Litter flies up from a roller broom at 6.5 m/s and must go into two boxes behind. This piece is the top and front of the chute that guides it.

x runs forward from the machine's rear axle, z up from the ground.
- Chute's back wall: front face at x 213. The boxes' mouths behind it span z 498 to 622.
- Chute's side walls: inner faces 212 to each side; they can be cut to your profile and welded on.
- Equipment floor: underside at z 662. It holds the chute by M5 screws from above at x 232 and 268, 78 to each side. Nut heads, 8.7 across and 2 deep, stick out below it at x 255, 56 and 94 to each side.
- Broom: 250 across, axis at x 360, z 240 when raised.
- Broom's housing: comes as near as x 393 in front, and needs 5 clear.

Stones, wet grit. 300 a year.

The front should do the aiming. From z 520 up it leans back, at 57° to level, and meets the flat top at x 295. A stone that rises straight up leaves this slope only 25° above level, toward the back. If it struck below about z 555, it flies straight into a mouth; from higher up it hits the back wall above the mouths, or the flat top. The corner between those two turns it round, and the slope sends it back down onto the broom.

That happens on most of the slope, so as drawn the front aims badly. Its lower bend must go up from z 520 to 600. The slope then lies at 34° to level and throws such stones 22° downward. They reach the back wall between z 530 and 627, and all but those that strike within 5 mm of the upper bend fly straight into the mouths.

Below the slope the wall drops straight at x 386, 7 mm from the broom's housing at its nearest. It ends at z 372, about 9 mm clear of the raised bristles.

All this is one strip of S235, 424 mm wide, with a bend at each end of the slope. 2 mm stands up to stones and welds well to the side walls. The laser adds four 6.4 mm holes for clinch nuts, as nobody can hold a nut inside the chute, and four 11 mm holes that let the floor's nut heads sink in, so the top lies flat. Powder coating follows welding.

The part in CadQuery (millimetres):

```python
"""Chute hood."""

import math

import cadquery as cq


def corners(long, wide, at=(0, 0)):
    """The corners of a rectangle."""
    return [(at[0] + i * long / 2, at[1] + j * wide / 2) for i in SIDES for j in SIDES]


RIGHT, LEFT = SIDES = (-1, 1)
CLEAR = {3: 3.4, 4: 4.5, 5: 5.5, 6: 6.6, 8: 9, 10: 11}  # ISO 273 clearance holes
CLINCH_HOLE = {5: 6.4, 6: 8.7}
HEAD_HALF = 221
SHEET = 2
MID_Z = 662
HOPPER = (400, 200, 370)
HOPPER_X = -3
HOPPER_GASKET_FITTED = 14
CHUTE_GAP = 7  # to the sides of the broom's housing; at back and front the gap goes from 7 to 19 as the housing is raised and lowered
CHUTE_HALF = HEAD_HALF - CHUTE_GAP
CHUTE_FRONT = 386
CHUTE_LOW = 372
CHUTE_MOUTH = HOPPER_X + HOPPER[0] / 2 + HOPPER_GASKET_FITTED
CHUTE_BROW = (295, 520)
CHUTE_SCREWS = corners(36, 156, (250, 0))
FILTER_X = 40
SHAKER_Y = -110
UNITS = {  # body, and place on the equipment floor or the shelf
    "Main fuse": ((34, 84, 40), (470, 176)), "Isolator": ((56, 84, 40), (470, 50)), "Contactor": ((50, 76, 40), (470, -76)),
    "Safety relay": ((60, 46, 60), (470, -190)), "Converter": ((74, 96, 34), (255, 0)),
    "Traction controller": ((90, 104, 44), (255, -160)), "Roller controller": ((90, 104, 44), (255, 160)),
    "Computer": ((130, 140, 52), (694, -105)), "Shaker": ((36, 56, 36), (FILTER_X, SHAKER_Y))}
EAR = 8
WIDE_EAR = 14


def ears(name):
    """The two fixing holes of an electrical unit, from its middle."""
    return [(0, side * (UNITS[name][0][1] / 2 + (WIDE_EAR if "controller" in name else EAR))) for side in SIDES]


def unit_screws(*names):
    return [(UNITS[name][1][0], UNITS[name][1][1] + y) for name in names for _, y in ears(name)]


FLOOR_UNITS = ["Main fuse", "Isolator", "Contactor", "Safety relay", "Converter", "Traction controller", "Roller controller"]

top, front = MID_Z - SHEET / 2, CHUTE_FRONT - SHEET / 2

# Corners of the folded sheet, outside and inside each bend
slope = math.atan2(top - CHUTE_BROW[1], front - CHUTE_BROW[0])
brow_shift = SHEET / 2 * math.tan(slope / 2)
front_shift = SHEET / 2 * math.tan((math.pi / 2 - slope) / 2)
brow_outer = (CHUTE_BROW[0] + brow_shift, MID_Z)
brow_inner = (CHUTE_BROW[0] - brow_shift, MID_Z - SHEET)
front_outer = (CHUTE_FRONT, CHUTE_BROW[1] + front_shift)
front_inner = (CHUTE_FRONT - SHEET, CHUTE_BROW[1] - front_shift)

hood = (
    cq.Workplane("XZ")
    .polyline([
        (CHUTE_MOUTH + SHEET, MID_Z), brow_outer, front_outer, (CHUTE_FRONT, CHUTE_LOW),
        (CHUTE_FRONT - SHEET, CHUTE_LOW), front_inner, brow_inner, (CHUTE_MOUTH + SHEET, MID_Z - SHEET),
    ])
    .close()
    .extrude(CHUTE_HALF - SHEET, both=True)
)

# Bends, with an inner radius of one thickness
for (x, z), radius in [(brow_outer, 2 * SHEET), (front_outer, 2 * SHEET), (brow_inner, SHEET), (front_inner, SHEET)]:
    hood = hood.edges(cq.selectors.NearestToPointSelector((x, 0, z))).fillet(radius)

hood = (
    hood.faces(">Z").workplane(origin=(0, 0, MID_Z))
    .pushPoints(CHUTE_SCREWS)
    .hole(CLINCH_HOLE[5])
    .pushPoints([(x, y) for x, y in unit_screws(*FLOOR_UNITS) if x < CHUTE_BROW[0] and abs(y) < CHUTE_HALF])
    .hole(CLEAR[10])  # for the floor's nuts; the floor shuts them
)

result = hood
```
